A knife plunger slides up and down in a barrel and must turn with it. This part passes the turning from one to the other. Datum: the barrel's axis, at mid-height of the pocket.
- Plunger: hardened steel, 11.96 mm, with a keyway 4 mm wide and 33 mm long, its floor 4 mm from the axis. It moves 2.5 mm each way from the middle.
- Barrel pocket: 38.2 x 9.2 mm with round ends, floor 12.7 mm from the axis; in it an opening 24 x 6 mm with round ends, through to the 13 mm bore; two M3 threads at ±15 mm.
- Nothing, screw heads included, may stand more than 19.9 mm from the axis.
- Torque 0.2 N m, at up to 5,000 strokes a minute; oiled.
- The plunger's angular play should stay below 1 degree.
- Replaceable from outside. 300 a year.

This part wears, so it should be the softer one of the pair and easy to change. I choose phosphor bronze against the hardened plunger.

The tongue is 3.94 mm wide, which leaves 0.06 mm in the keyway, or about 0.7 degrees. It stops 0.2 mm above the keyway's floor. Its flank touches over about 22.5 x 1.4 = 32 mm². At 0.2 N m the force is about 41 N, so the pressure is 1.3 MPa; at a mean 0.83 m/s that gives about 1 MPa m/s. Wear at this level needs a test.

A pilot 23.97 x 5.97 mm fills the opening and takes the torque, so the two screws only hold the key in. The tongue is as long as the pilot and stays at least 1 mm from the keyway's round ends. The head is 4 mm thick, which puts M3 screw heads at 19.7 mm from the axis. Pilot and tongue are milled in one set-up from flat bar, so they stay in line.

The part in CadQuery (millimetres):

```python
"""Guide key. Origin under its head; the tongue points down."""

import cadquery as cq

SLIP = 0.03
CLEAR = {3: 3.4, 4: 4.5, 5: 5.5}
KEYWAY_W = 4
GUIDE_L = 38
GUIDE_W = 9
GUIDE_T = 4
GUIDE_PILOT = (24, 6)
GUIDE_SCREWS = (-15, 15)
GUIDE_PILOT_L = 6.4
GUIDE_TONGUE_L = 2.1
GUIDE_TONGUE_W = KEYWAY_W - 2 * SLIP

pilot = [size - SLIP for size in GUIDE_PILOT]
key = (
    cq.Workplane("XY")
    .slot2D(GUIDE_L, GUIDE_W)
    .extrude(GUIDE_T)
    .faces(">Z")
    .workplane()
    .pushPoints([(x, 0) for x in GUIDE_SCREWS])
    .hole(CLEAR[3])
)
key = key.union(cq.Workplane("XY").slot2D(*pilot).extrude(-GUIDE_PILOT_L))

tongue_plane = cq.Workplane("XY").workplane(offset=-GUIDE_PILOT_L)
tongue = (
    tongue_plane.slot2D(*pilot)
    .extrude(-GUIDE_TONGUE_L)
    .intersect(tongue_plane.rect(GUIDE_L, GUIDE_TONGUE_W).extrude(-GUIDE_TONGUE_L))
)
key = key.union(tongue)

result = key
```
